This plate heats the sockets of a hand-held pipe welder to 260 °C, 300 at most. Datum: centre line y = 0, mid-thickness z = 0, x forwards.

- Sockets on both faces: M8 screw at x 112.5, seat 75 mm across; M6 at x 83.5, 136 and 184.5. The front one seats on 20 mm, and the plate must end within 15 mm of its centre.
- Heater: 8 mm tube, 1500 W, bent to a U. Legs at y ±29 from x 15 to 120, then closing in to a round nose at x 165.
- Neck: M5 bolts at x 31, y ±38.5, through spacers 15 mm across and 13 mm apart, 3 kN each. Stay ahead of x 20.5.
- Rear edge: sensor bulb 6 x 60 at y 18, its M3 keeper screw at y 12, M4 earth screw at y 2.5, M4 cut-out stud at y -14.

Sideways push: 100 N at the M8 screw. We need 10,000 a year.

Heat has to reach two flat faces from a bent tube, so the plate is A356 aluminium, gravity die cast round the heater. The metal shrinks onto the sheath and leaves no air gap. The neck's spacers fix the thickness at 13 mm, which leaves 2.5 mm over the tube on each face.

The edges draft 3° from a middle parting. Round the M8 hole (9 mm) the outline leaves a flat circle of 84 mm. The three M6 holes are 6.4 mm, and the rounded tip ends 11.5 mm ahead of the last one.

At the root, the 5.5 mm bolt holes keep 2.75 mm of metal to the tube. A seat milled to x = 22.5, flat over 42 mm, gives the rear threads and the bulb's bore a flat start. The bore is 6.1 x 61 mm, a close fit for quick response, with 4 mm of metal to the heater leg. The M4 threads are 8 mm deep.

CAD program (build123d, mm):

```python
"""Heating plate."""

from build123d import *

PLATE_T, PLATE_DRAFT = 13, 3
ROOT_X = 21  # the root lies between the neck shells
PLATE_EDGE = [(ROOT_X, 45.5, 2), (32, 45.5, 10), (44, 51.5, 18), (72, 39.5, 70), (127, 44, 55)]  # x, y, corner radius
PLATE_TIP = (226, 0, 20.5)
SOCKET_HOLES = [(83.5, 6.4), (112.5, 9), (136, 6.4), (184.5, 6.4)]  # x, d: ISO 273 clearance for M6 and M8 socket screws
SEAT_X, SEAT_HALF, SEAT_R = 22.5, 21, 3  # milled seat on the root
BULB_Y = 18
BULB_BORE = 6.1
BULB_DEPTH = 61
CUTOUT_Y, EARTH_Y, KEEPER_Y = -14, 2.5, BULB_Y - 6  # the keeper's washer laps over the bulb's bore
ROOT_THREADS = [(CUTOUT_Y, 4, 3.3, 8), (EARTH_Y, 4, 3.3, 8), (KEEPER_Y, 3, 2.5, 6.5)]  # y, ISO metric size, drill, depth
HEATER_D, HEATER_Y, HEATER_END = 8, 29, 15
HEATER_KNEE, HEATER_NOSE = (120, HEATER_Y, 40), (185, 0, 14)
STAY_X, STAY_D, STAY_L = 145, 2.5, 30  # a wire on each leg holds the heater's nose in the middle of the casting die
PLATE_BOLTS = [(31, y) for y in (-38.5, 38.5)]
BOLT_HOLE = 5.5
UP = (Align.CENTER, Align.CENTER, Align.MIN)


def mirrored(corners):
    return [(x, -y, r) for x, y, r in reversed(corners)]


def outline(corners):
    """A face from (x, y, corner radius)."""
    with BuildSketch() as face:
        Polygon(*[c[:2] for c in corners], align=None)
        for x, y, r in corners:
            if r:
                fillet(face.vertices().sort_by_distance((x, y, 0))[0], r)
    return face.sketch


def heater_tube():
    """As it goes into the die, with its two stays at full length."""
    leg_y = HEATER_Y * (HEATER_NOSE[0] - STAY_X) / (HEATER_NOSE[0] - HEATER_KNEE[0])
    with BuildPart() as tube:
        with BuildLine() as path:
            bends = [HEATER_KNEE, HEATER_NOSE, *mirrored([HEATER_KNEE])]
            FilletPolyline((HEATER_END, HEATER_Y), *[b[:2] for b in bends], (HEATER_END, -HEATER_Y), radius=[b[2] for b in bends])
        with BuildSketch(Plane.YZ.offset(HEATER_END)):
            with Locations((HEATER_Y, 0)):
                Circle(HEATER_D / 2)
        sweep(path=path.wire())
        with Locations(*[Plane((STAY_X, s * leg_y, 0), z_dir=(0, s, 0)) for s in (-1, 1)]):
            Cylinder(STAY_D / 2, STAY_L, align=UP)
    return tube.part


def plate_corners():
    return [*PLATE_EDGE, PLATE_TIP, *mirrored(PLATE_EDGE)]


def plate_blank(thickness):
    with BuildPart() as blank:
        add(outline(plate_corners()[::-1]))
        extrude(amount=thickness / 2)
        draft(blank.faces().filter_by(Axis.Z, reverse=True), Plane.XY, PLATE_DRAFT)
        mirror(about=Plane.XY)
    return blank.part


with BuildPart() as plate:
    add(plate_blank(PLATE_T))
    add(heater_tube(), mode=Mode.SUBTRACT)
    with BuildSketch():
        with Locations((SEAT_X - SEAT_R, 0)):
            SlotCenterToCenter(2 * SEAT_HALF, 2 * SEAT_R, rotation=90)
    extrude(amount=PLATE_T, both=True, mode=Mode.SUBTRACT)
    for x, d in SOCKET_HOLES:
        with Locations((x, 0)):
            Hole(d / 2)
    with Locations(*PLATE_BOLTS):
        Hole(BOLT_HOLE / 2)
    with Locations(Plane.YZ.offset(SEAT_X)):  # bulb bore and threads
        with Locations((BULB_Y, 0)):
            Cylinder(BULB_BORE / 2, BULB_DEPTH, align=UP, mode=Mode.SUBTRACT)
        for y, size, drill, depth in ROOT_THREADS:
            with Locations((y, 0)):
                Cylinder(size / 2, depth, align=UP, mode=Mode.SUBTRACT)
                Cylinder(drill / 2, depth + 2.5, align=UP, mode=Mode.SUBTRACT)

result = plate.part
```
